- Closes the well over a screw in a live 12 kV copper terminal, before epoxy is cast round it under pressure. No resin may reach the screw.
- Heights count from the terminal's axis. The well is 20 mm wide and opens in a flat at 18 mm; the screw's head ends at 13.1 mm.
- The flat is 27 mm wide, cut into a round bar whose outline would reach 22.5 mm.
- Resin lies directly on the plug, with an earthed cubicle beyond. A sharp edge here would raise the electric field in the resin.
- It carries no current and no load but the resin's pressure.
- One per pole, three poles: 6,000 a year.

Left open, the well would fill with resin round the screw, and its rim would be a sharp live edge. A small turned plug cures both.

Its spigot is 20.05 mm across and 4 mm long, so it presses into the 20 mm well and seals it without glue or thread. It ends 0.9 mm above the screw's head, and a 0.5 mm chamfer leads it in.

The head is 25 mm across, which covers the well's rim and still leaves 1 mm of the flat at each side. It is 3 mm high and ends at 21 mm, so its rim stands only about 1 mm outside the bar's round outline. Its upper edge has a radius of 2.5 mm, turned in a second chucking, to keep the field low.

I make it of copper like the terminal, so that the two expand alike and the press fit stays tight while the resin is hot.

The part in CadQuery (millimetres):

```python
"""Terminal plug. z = 0 is the head's underside, which lies on the flat, 18 mm above the terminal's axis."""

import cadquery as cq

PRESS = 0.025
PLUG_D = 20
PLUG_L = 4
PLUG_HEAD = (25, 3)

plug = (
    cq.Workplane("XY")
    .circle(PLUG_HEAD[0] / 2)
    .extrude(PLUG_HEAD[1])
    .faces("<Z")
    .workplane()
    .circle(PLUG_D / 2 + PRESS)
    .extrude(PLUG_L)
    .faces(">Z")
    .edges()
    .fillet(PLUG_HEAD[1] - 0.5)
    .faces("<Z")
    .edges()
    .chamfer(0.5)
)

result = plug
```
